This is the top half of a bench thermal cycler's housing: sloping front, loading deck and lid seat, 4,000 a year, wiped with ethanol, and a 20 ml spill must pool on it. Measured from the centreline, the sample block's centre (y rearward) and the steel chassis' top (z), it meets six M3 threads at x 0 and ±60, y ±71, z 0; a 134 x 100 mm retainer ending at z 17, with a 4 mm foam seal round it on a flange at z 11.2, to be squeezed 25 to 40%; 3 x 18 mm latch plates at x ±96, y -11, dropped in from above, whose hooks sweep down to z 13; and a hinge base at z 40, with screws at x ±101, y 86.5 and 101.5, pulling up 21 N. A 115 x 86 mm display, 46 degrees from level, is centred at y -181, z -22, and the lower shell closes it from below, with two 2.9 mm screws at x ±88, y -208, z -68. The display's bracket takes four more at x ±36, two at y -221.5, z -70.5 and two at y -109, z 23. A USB recess behind the nose needs a 29 x 12.5 mm opening at x 60, z -92.5, a light pipe needs a 15 x 2.5 mm slot at x 66, y -139.5, and the lid's cable comes down through a 13 mm hole in the hinge base at x 0, y 91.

Free-form outside, deck and screw seats in one piece suit an injection moulding in flame-retardant PC-ABS, with 3 mm walls and one slide for the USB opening in the nose.

The deck lies at z 17, flush with the retainer, and 23 mm below the lid seat, so a 176 x 158 mm basin holds far more than 20 ml. Its underside at z 14 squeezes the seal to 2.8 mm, or 30%. Six hollow posts stand on the chassis and take the screws, whose heads sit deep in wells that can be plugged.

Beside the basin, two floored pockets go down to z 11.5 to clear the hooks. A slot of 4.2 x 19.2 mm in each floor passes the latch plate with 0.6 mm all round; it stays unsealed. Ribs under the hinge seat stiffen it where the lid pulls.

The display shows through a 117 x 89 mm window with a short 1.2 mm land, and a bevel opens from there to the sloping face.

The part in build123d (millimetres):

```python
"""Upper shell. The brief's datum lies at x 0, y 10, z 150."""

import math
from functools import cache
from build123d import *

WALL = 3
THIN = 2.5
GAP = 0.8
ROOT_R = 0.6
BELT = (132.5, -236, 239, 16, 1700)
BROW = (111, -227, 170, 7, 1700)
WAIST_Y, NOSE_R, TAIL_R = 30, 400, 2500
BELT_Z = 40
BELT_DRAFT = 1.5
SKY = 260
SEAM = ((-300, 38), (-236, 47), (-200, 58), (-112, 94), (-5, 128), (120, 157), (300, 174))
CREASE = ((-240, 67), (-205, 75), (-141, 105), (-54, 142), (36, 170), (116, 192), (175, 204))
FACE, ROOF = (-260, 47), ((-86, 225), (55, 230), (260, 223))
CROWN_R, KNEE_R, HOOD_R, FLARE_Y = 800, 75, 12, 112
SCREEN = Plane((0, -171.4, 127.8), (1, 0, 0), (0, -math.sin(math.radians(46)), math.cos(math.radians(46))))
WINDOW, BEVEL, BEVEL_DEPTH, LAND = (117, 89), (143, 105), 7, 1.2
LAMP = (66, -129.5)
LAMP_SLOT = (15, 2.5)
USB = (60, 57.5)
USB_MOUTH = (29, 12.5)
NOSE_SCREWS, NOSE_Z = [(-88, -198), (88, -198)], 82
PILOT = 2.4
CLEAR = 3.4
BOSS = 6.4
SEAT_Z, DECK_Z, BLOCK_Y = 190, 167, 10
BASIN, DECK_WINDOW = (176, 158), (135, 101)
POCKET_X, POCKET_Y, POCKET, POCKET_Z = 98.5, -6, (16, 88), 161.5
PLUGS = [(x, BLOCK_Y + y) for x in (-60, 0, 60) for y in (-71, 71)]
PLUG_D = 9
HINGE, HINGE_R, CHEEK_R, BARREL_R, RIM_X, RIM_Y = (106.5, 212), 17.5, 13.3, 1450, 109, -40
PIVOT = (-1, 206)
SHEET = 1.5
FRAME_X = 93
HINGE_SCREWS = [(x, y) for x in (-101, 101) for y in (96.5, 111.5)]
CABLE_HOLE, CABLE_D = (0, 101), 13
SINK_Z = 156
EAR_T = 6
SEAL_GAP = 1.4
TRAY_X = 93
TOP_Z = SINK_Z - EAR_T
STRIKE_T = 3
STRIKE_W = 18
WALL_X = TRAY_X + SHEET
DISPLAY = (144, 104, 10)
DISPLAY_BACK = -LAND - SEAL_GAP - DISPLAY[2]
BRACKET_ENDS = [SCREEN.from_local_coords((0, v, DISPLAY_BACK)) for v in (-55, 75)]
BRACKET_SCREWS = [(x, end.Y + y, end.Z) for x in (-36, 36) for end, y in zip(BRACKET_ENDS, (-11, 11))]


def tan(degrees):
    return math.tan(math.radians(degrees))


def height(line, y):
    """The height of a smooth side line at y."""
    return Edge.make_spline([Vector(*p) for p in line], parameters=[p[0] for p in line]).geom_adaptor().Value(y).Y()


def drafted(face, z0, z1, angle=1, true_at=None):
    """A prism from z0 to z1 that narrows toward z1; it has the face's size at z0, or at true_at."""
    way = math.copysign(1, z1 - z0)
    prism = Solid.extrude(face.moved(Pos(0, 0, z0)), (0, 0, z1 - z0))
    sides = [f for f in prism.faces() if abs(f.normal_at().Z) < 0.1]
    return prism.draft(sides, Plane((0, 0, z0 if true_at is None else true_at), z_dir=(0, 0, way)), angle)


def pad(at, size, radius, z0, z1, angle=1, true_at=None):
    with BuildSketch() as outline:
        with Locations(at):
            RectangleRounded(*size, radius)
    return drafted(outline.face(), z0, z1, angle, true_at)


def peg(at, d, z0, z1, angle=0.6):
    """A boss or a core pin, d across at its free end z0, that widens toward z1."""
    return Solid.make_cone(d / 2, d / 2 + abs(z1 - z0) * tan(angle), abs(z1 - z0), Plane((*at[:2], z0), z_dir=(0, 0, z1 - z0)))


def pilot(at, mouth, end):
    """A cored hole for a thread-forming screw."""
    return peg(at, PILOT + 0.05 - 2 * abs(end - mouth) * tan(0.55), end, mouth, 0.55)


def rod(at, d, z0, z1):
    return Solid.make_cylinder(d / 2, z1 - z0, Plane((*at[:2], z0)))


def corners(shape, way=1):
    """The sharp inside corners of a shape, or with way -1 its sharp outside edges."""
    normals = {}
    for face in shape.faces():
        for edge in face.edges():
            normals.setdefault(edge, []).append(face.normal_at(edge @ 0.5))
    return ShapeList(edge for edge, n in normals.items() if way * n[-1].cross(n[0]).dot(edge % 0.5) > 0.7)


def rounded(solid, radius, end=0):
    """A prism with the edges of its lower end rounded, or with end -1 those of its upper end."""
    return solid.fillet(radius, solid.edges().group_by(Axis.Z)[end])


def across(face, x0=-170, x1=170):
    """A side outline (y, z), drawn from x0 to x1."""
    return Solid.extrude(Plane.YZ.offset(x0) * face, (x1 - x0, 0, 0))


def outline(*points):
    return Face(Wire.make_polygon(points))


def grown(size, by):
    return size[0] + 2 * by, size[1] + 2 * by


def plan(half, nose, tail, corner, side, inset=0):
    """A barrel-shaped outline, seen from above."""
    with BuildSketch() as barrel:
        with Locations((0, nose + NOSE_R)):
            Circle(NOSE_R - inset)
            Rectangle(2 * NOSE_R, NOSE_R, align=(Align.CENTER, Align.MIN))
        for place, radius in ((Location((half - side, WAIST_Y), 90), side), (Location((side - half, WAIST_Y), 90), side), (Pos(0, tail - TAIL_R), TAIL_R)):
            with Locations(place):
                Circle(radius - inset, mode=Mode.INTERSECT)
        fillet(barrel.vertices(), max(corner - inset, 2))
    return barrel.face()


def ring(face, lift):
    """Points along each edge of a plan, anticlockwise from the nose, each moved by lift."""
    rows = [e.positions([k / n for k in range(n + 1)]) for e in face.edges() for n in [32 if e.length > 280 else 6]]
    rows = [row if row[0].cross(row[-1]).Z > 0 else row[::-1] for row in rows]
    rows.sort(key=lambda row: (math.degrees(math.atan2(row[len(row) // 2].X, -row[len(row) // 2].Y)) + 5) % 360)
    return [[Vector(lift(p)) for p in row] for row in rows]


def level(rows, z):
    return [[Vector(p.X, p.Y, z) for p in row] for row in rows]


def between(low, high, t):
    return [[p + (q - p) * t for p, q in zip(a, b)] for a, b in zip(low, high)]


def skin(*rings):
    """A solid ruled from ring to ring."""
    return Solid.make_loft([Wire([Edge.make_spline(row, parameters=list(range(len(row)))) for row in rows]) for rows in rings], ruled=True)


def top_z(x, y):
    """The height of the sloping face or the roof."""
    drop, slope = x * x / (2 * CROWN_R), (ROOF[0][1] - FACE[1]) / (ROOF[0][0] - FACE[0])
    face, roof = FACE[1] + slope * (y - FACE[0]) - drop * math.hypot(1, slope), height(ROOF, y) - drop
    return -8 * math.log(math.exp(-face / 8) + math.exp(-roof / 8))


@cache
def crown(inset):
    """The air over the sloping face and the roof."""
    with BuildPart() as air:
        with BuildLine() as path:
            Line(FACE, ROOF[0])
            ThreePointArc(*ROOF)
            fillet(path.vertices().sort_by(Axis.X)[1], KNEE_R)
        with BuildSketch(Plane((0, *FACE), (1, 0, 0), (0, FACE[0] - ROOF[0][0], FACE[1] - ROOF[0][1]))):
            Rectangle(290, 400)
            with Locations((0, -CROWN_R)):
                Circle(CROWN_R - inset, mode=Mode.SUBTRACT)
        sweep(path=Plane.YZ * path.wire())
    return air.part


@cache
def flanks(inset):
    """The air over the bevel from the belt's crease to the top edge; the bevel flares out behind the lid."""
    low = ring(plan(BELT[0] - 3, BELT[1] + 1, BROW[2], *BELT[3:], 1.15 * inset), lambda p: (p.X, p.Y, height(CREASE, p.Y)))
    high = ring(plan(*BROW, 1.15 * inset), lambda p: (p.X, p.Y, top_z(p.X, p.Y)))
    low, high = ([[p + (math.copysign(max(p.Y - FLARE_Y - inset, 0) ** 3 / 1500, p.X), 0, 0) for p in row] for row in between(low, high, t)] for t in (-0.3, 1.3))
    return Solid.make_box(600, 420, SKY - 10, Plane((-300, -266, 5))) - skin(level(low, 0), low, high, level(high, SKY))


def belt(inset):
    return drafted(plan(*BELT, inset), 10, 238, BELT_DRAFT, BELT_Z)


@cache
def body(inset):
    """The one form that upper shell and lid are cut from."""
    with BuildPart() as form:
        add(belt(inset))
        add(crown(inset), mode=Mode.SUBTRACT)
        fillet([e for e in form.edges().filter_by(GeomType.BSPLINE) if abs((e @ 0.5).Z - top_z((e @ 0.5).X, (e @ 0.5).Y)) < 9], HOOD_R - inset)
        add(flanks(inset), mode=Mode.SUBTRACT)
    return form.part


def under_seam(lift):
    with BuildSketch() as side:
        with BuildLine():
            seam = Spline([(y, z + lift) for y, z in SEAM])
            Polyline(seam @ 1, (SEAM[-1][0], -60), (SEAM[0][0], -60), seam @ 0)
        make_face()
    return across(side.face(), -200, 200)


def over_rims(inset):
    """The room over the two rims that rise toward the hinge, grown by inset."""
    z, y, cheek, lean = SEAT_Z - inset, HINGE[0], CHEEK_R + GAP + inset, (SKY - HINGE[1]) * tan(2)
    with BuildSketch() as side:
        with BuildLine():
            rise = TangentArc((-70, z), (-150, z + 11), tangent=(-1, 0))
            tail = CenterArc(HINGE, cheek, -87, 85)
            Polyline(rise @ 0, (RIM_Y, z), tail @ 0)
            Polyline(rise @ 1, (-150, SKY), (y + cheek + lean, SKY), tail @ 1)
        make_face()
    return across(side.face())


def lid_seat(inset, floor):
    with BuildSketch() as seat:
        with Locations((0, HINGE[0] + HINGE_R + GAP - BARREL_R)):
            Circle(BARREL_R + inset)
        with Locations((0, -55)):
            Rectangle(2 * (RIM_X + inset), 300, align=(Align.CENTER, Align.MIN), mode=Mode.INTERSECT)
    return drafted(seat.face(), SKY, floor, 3, HINGE[1])


def screen_bevel():
    def rim(size, z):
        corners = [Vector(x * size[0] / 2, y * size[1] / 2) for x, y in ((-1, -1), (1, -1), (1, 1), (-1, 1), (-1, -1))]
        return [[SCREEN.from_local_coords((p.X, p.Y, z(p.X))) for p in (a + (b - a) * k / 4 for k in range(5))] for a, b in zip(corners, corners[1:])]
    inner, outer = rim(WINDOW, lambda x: 0), rim(BEVEL, lambda x: BEVEL_DEPTH - x * x / (2 * CROWN_R))
    return skin(inner, between(inner, outer, 1.3), rim(grown(BEVEL, 30), lambda x: 40))


def screen_land():
    """The window's short edge, which runs along the pull."""
    return Solid.extrude(Pos(0, 0, 0.5) * SCREEN.location * Face.make_rect(*grown(WINDOW, -0.1)), (0, 0, -0.5 - LAND / SCREEN.z_dir.Z))


def usb_window():
    return Plane.XZ * pad(USB, USB_MOUTH, 1.5, 290, 220, 1, true_at=226)


def deck_holes():
    """Openings that the outside of the upper shell's mould forms."""
    return [*(rounded(pad((x, POCKET_Y), POCKET, 3, SEAT_Z + 5, POCKET_Z, 1, SEAT_Z), THIN / 2) for x in (-POCKET_X, POCKET_X)),
            *(rounded(peg(at, PLUG_D - 0.3, TOP_Z + THIN, DECK_Z + 1, 0.6), ROOT_R) for at in PLUGS)]


def basin(inset):
    return rounded(pad((0, BLOCK_Y), grown(BASIN, inset), 14 + inset, SEAT_Z + 9, DECK_Z - inset, 1.5, DECK_Z), WALL / 2 + inset)


@cache
def upper_form(inset):
    seat = lid_seat(inset, SEAT_Z - inset)
    return body(inset) - over_rims(inset) - seat.fillet(THIN / 2, seat.edges()) - basin(inset)


def upper_hollow():
    """The inside of the upper shell."""
    z = SEAT_Z - WALL
    with BuildPart() as coves:  # round the inner corners under the rims
        add((over_rims(WALL) + lid_seat(WALL, DECK_Z)) & across(outline((RIM_Y + 10, 0), (HINGE[0], 0), HINGE, (RIM_Y + 10, HINGE[1]))))
        fillet(corners(coves.part), WALL / 2)
        split(bisect_by=Plane.XY.offset(z))
    with BuildPart() as hollow:
        add(body(WALL) - over_rims(WALL))
        rims = corners(hollow.part, -1).filter_by_position(Axis.Y, -100, HINGE[0]).filter_by_position(Axis.Z, DECK_Z, SKY)
        fillet(rims + hollow.faces().sort_by_distance(SCREEN.origin)[0].edges(), WALL / 2)
        add(lid_seat(WALL, z), mode=Mode.SUBTRACT)
        fillet(corners(hollow.part, -1).sort_by(Axis.Z)[-1], WALL / 2)
        add(coves.part, mode=Mode.SUBTRACT)
        add([basin(WALL), *(peg(at, PLUG_D + 4, TOP_Z, DECK_Z - 1, 1) for at in PLUGS),
             *(rounded(pad((s * POCKET_X, POCKET_Y), grown(POCKET, 2), 5, SEAT_Z - 1, POCKET_Z - THIN), 1.5 * THIN) for s in (-1, 1))], mode=Mode.SUBTRACT)
        fillet(corners(hollow.part, -1).filter_by_position(Axis.X, -RIM_X, RIM_X).filter_by_position(Axis.Z, TOP_Z + 1, z + 1), THIN / 2)
        add([pad((s * (FRAME_X + 2.5), 78.5), (1.5, 85), 0.3, SEAT_Z - 1, DECK_Z, 0.55, DECK_Z) for s in (-1, 1)], mode=Mode.SUBTRACT)  # ribs under the hinge
        fillet([e for e in corners(hollow.part, -1) if abs(e.center().X) < POCKET_X and DECK_Z + 1 < e.center().Z < z + 1], ROOT_R)
        with BuildSketch(SCREEN.offset(-LAND)):
            Rectangle(*grown(WINDOW, 4))
        with BuildSketch(SCREEN.offset(BEVEL_DEPTH - 1)):
            Rectangle(BEVEL[0] + 22, BEVEL[1] + 14)
        loft(mode=Mode.SUBTRACT)
        add([peg(at, BOSS, at[2], at[2] + 25) for at in BRACKET_SCREWS] + [peg(at, BOSS, NOSE_Z, 110) for at in NOSE_SCREWS], mode=Mode.SUBTRACT)
        fillet([e for e in corners(hollow.part, -1) if e.is_closed], ROOT_R)
    return hollow.part


with BuildPart() as shell:
    add(upper_form(0))
    add([upper_hollow(), under_seam(0.2)], mode=Mode.SUBTRACT)
    add([screen_bevel(), screen_land(), usb_window(), *deck_holes()], mode=Mode.SUBTRACT)
    add([pilot(at, at[2], min(top_z(*at[:2]) - 6, SEAT_Z - 2)) for at in BRACKET_SCREWS] + [pilot(at, NOSE_Z, top_z(*at) - 6) for at in NOSE_SCREWS], mode=Mode.SUBTRACT)
    add([rod(at, CLEAR, TOP_Z - 1, DECK_Z) for at in PLUGS] + [rod(at, CLEAR, SEAT_Z - 5, SEAT_Z + 3) for at in HINGE_SCREWS], mode=Mode.SUBTRACT)
    add([pad((s * (WALL_X + STRIKE_T / 2), PIVOT[0]), grown((STRIKE_T, STRIKE_W), 0.6), 0.5, POCKET_Z - 4, POCKET_Z + 1, 1, POCKET_Z) for s in (-1, 1)], mode=Mode.SUBTRACT)
    with BuildSketch(Plane.XY.offset(DECK_Z - WALL - 2)):
        with Locations((0, BLOCK_Y)):
            RectangleRounded(*DECK_WINDOW, 5)
        with Locations(LAMP):
            Rectangle(*LAMP_SLOT)
        with Locations(CABLE_HOLE):
            Circle(CABLE_D / 2 + 1)
    extrude(amount=30, mode=Mode.SUBTRACT)

result = shell.part
```
